- Rear part of a walking robot's left foot, on artificial turf; five a year.
- Datum: the ankle's centre, 42 mm above the floor; x outward, y backward.
- The ankle stands on two lapped sheets, 5 thick together, their underside 9 above the floor. The lower sheet is 23 wide, the upper 30. Four Ø3.4 holes at x = ±7, y = ±15.
- A toe servo lies with its axis along x, at x = 37, y = -65, 22 above the floor, tail backward. Flange faces 14.5 either side of its middle; M2.5 nuts 12 and 29 behind the axis and 15 above, and 35.8 behind, 8.5 above and below.
- The toe piece hinges outside that servo's horn and idler, 41 apart, through 90°. Its floor plate ends under the axis.
- Ankle parts dip to 15 above the floor near the middle.
- The other foot's side begins 61 inboard.
- Load: 64 N, all of it at the toe axis when the heel lifts.

With the heel raised, the whole 64 N bends the sole between ankle and toe axis. A flat plate stiff enough would be heavy, so I use a 4 mm floor, thinned to 2.4 mm in the fields between ribs up to 13 mm high, still under the dipping ankle parts. They lead from the ankle's seat to the toe servo's cheeks, the heel and both rims, with 2.5 mm fillets at their roots. I estimate about 10 MPa, to be tested.

It is printed in ABS, sole down and solid, so that the layers run along the ribs.

The sole reaches 32 mm inboard and 100 mm outboard: room for the other foot to pass, and a wide base. Its front edge ends 0.3 mm behind the toe axis, so it lifts without striking the toe.

The ankle's sheets lie between low lips. Four M3 screws draw on nuts pushed in from below. Two cheeks hold the toe servo, and the rims dip to 8 mm so that a driver reaches its screws.

The part in CadQuery (millimetres):

```python
"""Left sole. About the ankle axes. It ends under the toe axis, so that its edge lifts with the heel. Ribs lead from the yoke's seat to the toe servo's cheeks, the heel and both rims."""

import cadquery as cq

ANKLE_Z = 42  # ankle axes above the floor
TOE_X, TOE_Y, TOE_Z = 37, -65, 22  # middle of the toe servo: outboard of the ankle, ahead of it, above the floor
M3_CLEAR, M3_FLATS = 3.4, 5.5  # ISO 4762, ISO 4032
M25_CLEAR, M25_HEAD = 2.8, 4.5
MX28_DEPTH, MX28_BODY, MX28_NOSE, MX28_BODY_TAIL = 17.75, 12.3, 12, 33
MX28_TAIL, MX28_FLANGE, MX28_COLUMN, MX28_DISC, MX28_FACE = 38.6, 14.5, 15, 22, 20.5
PLAY = 0.3  # a side, round a servo or any other unit in a printed pocket
FIT = 0.15  # a side, between a servo and the printed fork or cheeks that it slides into; their screws close it
LEAD_IN = 0.6
SHEET = 2
THICK_SHEET = 3
STRAP = 23  # width of the ankle's lower sheet
YOKE_HALF, YOKE_RISE = 26.5, 33  # the two brackets of a hip or ankle: half their inner span, roll axis from their base
ROLL_STRAP = 30
CHEEK = 3
SKIN = 1.6  # height of the steps beside the ankle's lower sheet; they stay 0.4 below the upper one
FOOT_X = (-32, 100)
HEEL_Y = 77
SOLE_T = 4
SOLE_THIN, SOLE_RIB, SOLE_RIB_H, SOLE_FILLET = 2.4, 4, 13, 2.5  # between its ribs a sole is thinner; their height counts from the floor
SOLE_CROSS_Y, SOLE_GUSSET = ((-24, -18), (28, 33)), (24, 9, 22)  # the ribs from the yoke's seat to the rims; height and lengths of the gussets behind the toe servo
RIM_T, RIM_LOW, RIM_HIGH, RIM_FRONT, RIM_NOTCH = 3, 8, 19, -59, (-46, 30)
ROLL_HORN_Y = YOKE_HALF + THICK_SHEET
BOLT_LENGTH, BOLT_SEAT, BOLT_NUT = 12, SHEET + THICK_SHEET - YOKE_RISE, 8.6
BOLT_X, BOLT_Y = 7, 15
CASE_CLEAR = M25_CLEAR
CASE_HEAD = M25_HEAD + 2 * PLAY
TOE_SERVO_HOLES = [(12, 15), (29, 15), (35.8, -8.5), (35.8, 8.5)]  # (y, z) from the toe axis


def pair(half, middle=0):
    return (middle - half, middle + half)


def block(xs, ys, zs):
    return cq.Workplane(origin=(xs[0], ys[0], zs[0])).box(xs[1] - xs[0], ys[1] - ys[0], zs[1] - zs[0], centered=False)


def outline(points):
    """A polygon; a third number at a point is that corner's own radius."""
    sketch = cq.Sketch().polygon([p[:2] for p in [*points, points[0]]])
    for u, v, *own in points:
        if own:
            sketch = sketch.reset().vertices(cq.selectors.NearestToPointSelector((u, v, 0))).fillet(own[0])
    return sketch.reset()


def pad(xs, sketch, at=(0, 0)):
    """Extrudes a sketch in (y, z) over a span of X."""
    return cq.Workplane("YZ", origin=(min(xs), *at)).placeSketch(sketch).extrude(max(xs) - min(xs))


def sole_field(xs, ys, level):
    """The room between a sole's ribs, down to a level, with a fillet at every root."""
    return block(xs, ys, (level, 0)).edges("|Z").fillet(SOLE_FILLET + 1).faces("<Z").edges().fillet(SOLE_FILLET)


floor, top, thin, crest, front = -ANKLE_Z, SOLE_T - ANKLE_Z, SOLE_THIN - ANKLE_Z, SOLE_RIB_H - ANKLE_Z, TOE_Y + PLAY
rim = outline([(RIM_FRONT, floor), (RIM_FRONT, floor + RIM_HIGH, 3), (RIM_NOTCH[0], floor + RIM_HIGH, 2), (RIM_NOTCH[0], floor + RIM_LOW, 2),
               (RIM_NOTCH[1], floor + RIM_LOW, 2), (RIM_NOTCH[1], floor + RIM_HIGH, 2), (HEEL_Y, floor + RIM_HIGH, 2), (HEEL_Y, floor)])
axis, nose, high, tail, outer = (TOE_Y, TOE_Z - ANKLE_Z), 7.5, MX28_COLUMN + 4.5, MX28_TAIL + 2.5, MX28_FACE - PLAY
cheek = (
    outline([(nose, SOLE_T - TOE_Z), (nose, high, 2), (tail - 8, high), (tail, high - 8), (tail, SOLE_T - TOE_Z)])
    .push([(0, 0)]).circle((MX28_DISC + 1) / 2, mode="s").reset()
    .push(TOE_SERVO_HOLES).circle(CASE_CLEAR / 2, mode="s").reset()
)
screw_heads = cq.Sketch().push(TOE_SERVO_HOLES).circle(CASE_HEAD / 2).reset()
fore, aft = SOLE_CROSS_Y
inboard, outboard = FOOT_X[0] + RIM_T, FOOT_X[1] - RIM_T
channel_x, beyond = ROLL_STRAP / 2 + PLAY, HEEL_Y + 2 * SOLE_FILLET
keel = channel_x + SOLE_RIB
cheeks = [sorted((TOE_X + s * (MX28_FLANGE + FIT), TOE_X + s * outer)) for s in (-1, 1)]

ribs = pad((inboard, outboard), outline([(fore[0], floor), (fore[0], crest), (RIM_NOTCH[1] + 10, crest), (HEEL_Y, top + 2), (HEEL_Y, floor)]))
ribs = ribs.intersect(
    cq.Workplane("XZ", origin=(0, HEEL_Y, 0))
    .polyline([(inboard, floor), (inboard, floor + RIM_LOW), (-keel, crest), (cheeks[1][1], crest), (outboard, floor + RIM_LOW), (outboard, floor)])
    .close()
    .extrude(HEEL_Y - front)
)
plate = block(FOOT_X, (front, HEEL_Y), (floor, top)).edges("|Z and <Y").fillet(3)
sole = ribs.union(plate).union(
    pad((inboard, outboard), outline([(fore[0] - SOLE_FILLET, top), (fore[0], top + SOLE_FILLET), (fore[0], top)]))
)
for xs, ys in (((inboard, -keel), (fore[1], beyond)), (pair(channel_x), (YOKE_HALF, beyond)), ((cheeks[0][1], cheeks[1][0]), (fore[1], aft[0])),
               ((cheeks[1][1], outboard), (fore[1], aft[0])), ((keel + 1, outboard), (aft[1], beyond)),
               ((cheeks[1][1] + SOLE_RIB, outboard), (front + RIM_T, fore[0])), ((inboard, STRAP / 2), (front + RIM_T, fore[0] - 2 * SOLE_RIB))):
    sole = sole.cut(sole_field(xs, ys, thin))
sole = sole.union(pad((FOOT_X[0], inboard), rim)).union(pad((outboard, FOOT_X[1]), rim))

# seat of the yoke, which lies between two lips
sole = sole.cut(block(pair(channel_x), (-YOKE_HALF, ROLL_HORN_Y + 1), (SKIN - YOKE_RISE, 0)))
sole = sole.cut(block(pair(STRAP / 2 + FIT), pair(YOKE_HALF), (-YOKE_RISE, 0)))

# the toe servo hangs between two cheeks, by screws that a driver reaches over the rims
for s, xs, gusset in zip((-1, 1), cheeks, SOLE_GUSSET[1:]):
    sole = (
        sole.union(pad(xs, cheek, axis))
        .union(pad(xs, outline([(fore[0], top), (fore[0], floor + SOLE_GUSSET[0]), (fore[0] + gusset, crest), (fore[1], top)])))
        .cut(pad((TOE_X + s * (MX28_FLANGE + CHEEK), TOE_X + s * outer), screw_heads, axis))
    )

# the raised middle of the servo's faces, which the cheeks must clear
sole = sole.cut(block(pair(MX28_DEPTH + PLAY, TOE_X), (TOE_Y - MX28_NOSE - 4, TOE_Y + MX28_BODY_TAIL + PLAY), pair(MX28_BODY + PLAY, axis[1])))

# lead-in chamfers at the open end of the gap between the cheeks
gap = MX28_FLANGE + FIT
sole = sole.cut(
    cq.Workplane(origin=(TOE_X, TOE_Y, top))
    .polyline([(gap, nose + LEAD_IN), (gap + LEAD_IN, nose), (-gap - LEAD_IN, nose), (-gap, nose + LEAD_IN)])
    .close()
    .extrude(-top)
)

# clearance holes and the pockets that trap the nuts
sole = sole.cut(
    cq.Workplane(origin=(0, 0, BOLT_SEAT))
    .rarray(2 * BOLT_X, 2 * BOLT_Y, 2, 2)
    .circle(M3_CLEAR / 2)
    .extrude(-(BOLT_LENGTH + 1.5))
)
flat = (M3_FLATS + 0.2) / 2
corner = 2 * flat / 3**0.5
for x in pair(BOLT_X):
    for y in pair(BOLT_Y):
        sole = sole.cut(
            cq.Workplane(origin=(x, y, BOLT_SEAT - BOLT_NUT))
            .polyline([(0, corner), (-flat, corner / 2), (-flat, -corner / 2), (0, -corner), (flat, -corner / 2), (flat, corner / 2)])
            .close()
            .extrude(-8)
        )

result = sole
```
